This member carries one outer edge of the footboard on a small indoor vehicle for a standing or seated person.

- Datum: the rear face of a 25 mm square cross tube, which the rail butts squarely. Distances run rearward along the rail's axis.
- At 497 mm it meets a 25 mm square rail that turns inward by 33°.
- At 98 mm a diagonal strut, 25 mm square, lands on its outer side. At 469.5 mm a 25 mm square tie lands on its inner side.
- All tops are flush, and a flat 4 mm deck lies on them.
- Load: a 100 kg user with his whole weight on one rail, at mid-length.
- The frame is welded, used indoors and wiped clean.
- Four a year.

Every neighbour is a 25 mm square tube with its top in one plane, so the same section gives flush tops and full-height welds. I take 25 x 25 x 2 in stainless 304, which needs no paint.

As a simply supported beam, 981 N x 497 mm / 4 = 122 N m. On about 1,270 mm³ that is 96 MPa, less than half of yield, without counting any help from the strut.

The front end is sawn square against the cross tube. The rear end is mitred at 16.5°, half of the 33° turn, so that both tubes present the same cut face. There are no holes; sawing is the only operation.

The model, in FreeCAD:

```python
"""Side rail."""

import math

import FreeCAD as App
import Part
from FreeCAD import Vector


def tan(degrees):
    return math.tan(math.radians(degrees))


TUBE, TUBE_WALL, TUBE_R = 25, 2, 2
FRONT_TUBE_Y = 130.5
CORNER_Y = 640
TAPER_ANGLE = 33
FRAME_Y = FRONT_TUBE_Y + TUBE / 2  # where the long tubes start
length = CORNER_Y - FRAME_Y
start = 0.0
end = -TAPER_ANGLE / 2
size = TUBE
wall = TUBE_WALL

# Overlong square tube along x, rounded outside and sharp inside
stock = length + 4 * size
inner = size - 2 * wall
tube = Part.makeBox(stock, size, size, Vector(-2 * size, -size / 2, -size / 2))
long_edges = [e for e in tube.Edges if e.BoundBox.XLength > stock / 2]
tube = tube.makeFillet(TUBE_R, long_edges)
tube = tube.cut(
    Part.makeBox(stock, inner, inner, Vector(-2 * size, -inner / 2, -inner / 2))
)

# Plan outline between the two end cuts
outline = Part.makePolygon([
    Vector(-size * tan(start), -size, -size),
    Vector(length - size * tan(end), -size, -size),
    Vector(length + size * tan(end), size, -size),
    Vector(size * tan(start), size, -size),
    Vector(-size * tan(start), -size, -size),
])
tube = tube.common(Part.Face(outline).extrude(Vector(0, 0, 2 * size)))

result = tube
Part.show(result)
```
